A plug-in box is clamped to a busway by a hook, 14 mm wide, that an M6 bolt draws down with 1,250 N. This part holds bolt and hook and turns on an M6 screw in the box's side wall. With the clamp folded along the wall, the bolt's axis is parallel to the wall, 22.5 mm out from it and 6.5 mm beside the pivot, and the bolt's seat is 14 mm beyond the pivot. The hook's 3 mm web stands 9.5 mm from the bolt toward the wall, its toe about 20 mm; it must not tip, and travels 15 mm. The part swings 90 degrees between two stops; the only surface to stop on is a plate 9 mm from the pivot, square to the wall. Indoor use; 1,000 a year of this hand.

The toe pulls 20 mm off the bolt, so the hook tries to tip with 1,250 x 20 = 25 Nm. A channel round the hook takes that through two 4 mm cross pins, one on each side of the web and 22 mm apart: about 1,140 N a pin, or 71 MPa on the 2 mm walls.

The channel is 15 mm wide inside for the 14 mm hook and 71 mm high. Its floor has a 6.6 mm bolt hole and runs on as a neck, 11 mm wide, to a lug flat against the wall. A 4 mm heel widens the floor toward the wall, so the neck bridges 2.5 mm instead of 6.5. The hook's pull passes 2.5 mm from the wall, 2 mm inside the neck's outer end: 1,250 x 2 / 7.3 mm³ = 340 MPa, just under S355's yield. The neck is the weak spot and needs a load test.

The lug's two straight edges lie 8.9 mm from the pivot and meet the plate at the ends of the swing; the corner between them is round. It is laser cut, folded over a mandrel, drilled and zinc plated.

The model, in build123d:

```python
"""Near hanger, folded along the wall. The origin is under the floor, midway across the channel; z runs along the bolt, away from its head, and y toward the wall.
The wall's face is at y = 19, the bolt's axis at x = 0, y = -3.5 and the pivot at x = -6.5, z = -14."""

from build123d import *

PLATE = 2
RUN = 0.2
M6_HOLE = 6.6
DEPTH = 160
BACK_X = DEPTH + PLATE
HOUSING_HALF = 87.5
HANGER, HANGER_X, HANGER_Y, HANGER_Z = (19, 21, 71), 177.5, -106.5, 58
HANGER_PIVOT = (171, 44)
HANGER_HEEL, HOOK_GUIDES = 4, [(9.9, 29), (2.1, 51)]  # two cross pins keep the hook from tipping
BOLT_OUT = 3.5


def bent(plane, path, t, width, radii=None):
    """A strip along its middle line, centred on the plane. The inside radius is one thickness unless given."""
    with BuildPart() as strip:
        with BuildSketch(plane):
            with BuildLine():
                FilletPolyline(path, radius=[r + t / 2 for r in radii or [t] * (len(path) - 2)])
            trace(line_width=t)
        extrude(amount=width / 2, both=True)
    return strip.part


def both_sides(path):
    return [(-u, v) for u, v in reversed(path)] + path


def holes(plane, d, points, reach=4):
    """Pierces the piece being built, within reach of the plane."""
    with Locations(plane), Locations(*points):
        Cylinder(d / 2, 2 * reach, mode=Mode.SUBTRACT)


side = 1

(wide, deep, high), wall, r = HANGER, -HANGER_Y - HOUSING_HALF, HANGER_PIVOT[0] - BACK_X - 0.1
x, z, neck = HANGER_PIVOT[0] - HANGER_X, HANGER_PIVOT[1] - HANGER_Z, wide / 2 - 2 * PLATE
corners = [(neck, -PLATE), (-neck, -PLATE), (-neck, -2 * PLATE), (x - r, -2 * PLATE), (x - r, z - r), (neck, z - r)]
with BuildPart() as part:
    add(bent(Plane.XZ.offset(-HANGER_HEEL / 2), both_sides([(wide / 2 - PLATE / 2, h) for h in (PLATE / 2, high)]), PLATE, deep + HANGER_HEEL))
    with BuildSketch(Plane.YZ):
        Polygon((deep / 2, high), (deep / 2 + HANGER_HEEL, high / 2), (deep / 2 + HANGER_HEEL, high), align=None)
    extrude(amount=wide, both=True, mode=Mode.SUBTRACT)
    fillet(part.edges().filter_by(Axis.X).group_by(Axis.Z)[-1].group_by(Axis.Y)[0], 17)
    add(bent(Plane.YZ, [(0, PLATE / 2), (wall - PLATE / 2, PLATE / 2), (wall - PLATE / 2, z)], PLATE, 2 * neck))
    with BuildSketch(Plane.XZ.offset(-wall)) as lug:
        Polygon(*[(side * u, v) for u, v in corners[::side]], align=None)
        fillet(lug.vertices().sort_by_distance((side * (x - r), z - r))[0], r)
    extrude(amount=PLATE)
    holes(Plane.XY, M6_HOLE, [(0, -BOLT_OUT)])
    holes(Plane.YZ, 4, HOOK_GUIDES, wide)
    holes(Plane.XZ.offset(-wall), 6 + RUN, [(side * x, z)])

result = part.part
```
